- Job: carry a 375 g survey antenna above a small robot and let the user raise it by 30 mm. Datum: the mast's foot at its lowest position, z up, mm.
- Guide and clamp: a plate with a 16.3 bore, underside at 33.5, then a slit collar of the same bore from 39.5 to 63.5. The mast must not pull out: it stops against the plate after 30.
- Antenna: 5/8-11 UNC hole 18 deep. It is jammed against a 6 mm lock ring whose underside is at 139.5.
- Load: a 100 N push on the antenna at 174.5, with the mast at any height.
- The antenna's cable runs outside.
- Outdoors all year, handled daily.
- Quantity: 60 a year.

Raised fully, the push acts 174.5 + 30 − 63.5 = 141 mm above the clamp: 14.1 N m. A 16 mm tube with a 10 mm bore has a section modulus of 341 mm³, so it sees 41 MPa. In 6061-T6 that leaves a wide margin, and the tube weighs about 53 g where solid bar would weigh 88.

Drawn tube already has the sliding surface, so turning only finishes its ends. The head gets the 5/8-11 thread straight on the tube, since 15.875 is just under 16. It stands 22 mm above the ring's underside: 6 for the ring, 16 in the antenna, and 2 short of the hole's end. It runs 4 mm further down, so that the ring can be backed off. At the thread's root the stress is about 27 MPa.

Near the foot, a groove 15.2 across takes a standard circlip. Its upper face sits 3.5 mm above the foot, so it meets the plate after exactly 30. Overall length is 161.5.

The model, in build123d:

```python
"""Mast."""

from build123d import *

MAST_D = 16
MAST_BORE = 10
NECK_Z = 181
PILOT_H = 1.5
ANTENNA_Z = 322
STUD_D = 15.875
STUD_L = 22
STUD_THREAD = 26
STUD_CHAMFER = 1.5
CLIP_GROOVE, CLIP_SLOT, CLIP_Z = 15.2, 1.1, 2.5  # DIN 471
END_CHAMFER = 0.5
MAST_Z = NECK_Z + PILOT_H
MAST_L = ANTENNA_Z + STUD_L - MAST_Z
UP = (Align.CENTER, Align.CENTER, Align.MIN)
CUT = Mode.SUBTRACT


def barrel(d, z0, z1, mode=Mode.ADD):
    with Locations((0, 0, z0)):
        Cylinder(d / 2, z1 - z0, align=UP, mode=mode)


with BuildPart() as mast:
    barrel(MAST_D, 0, MAST_L - STUD_THREAD)
    barrel(STUD_D, MAST_L - STUD_THREAD, MAST_L)
    chamfer(mast.edges().group_by(Axis.Z)[-1], STUD_CHAMFER)
    chamfer(mast.edges().group_by(Axis.Z)[0], END_CHAMFER)
    barrel(MAST_D, CLIP_Z, CLIP_Z + CLIP_SLOT, CUT)
    barrel(CLIP_GROOVE, CLIP_Z, CLIP_Z + CLIP_SLOT)
    barrel(MAST_BORE, 0, MAST_L, CUT)

result = mast.part
```
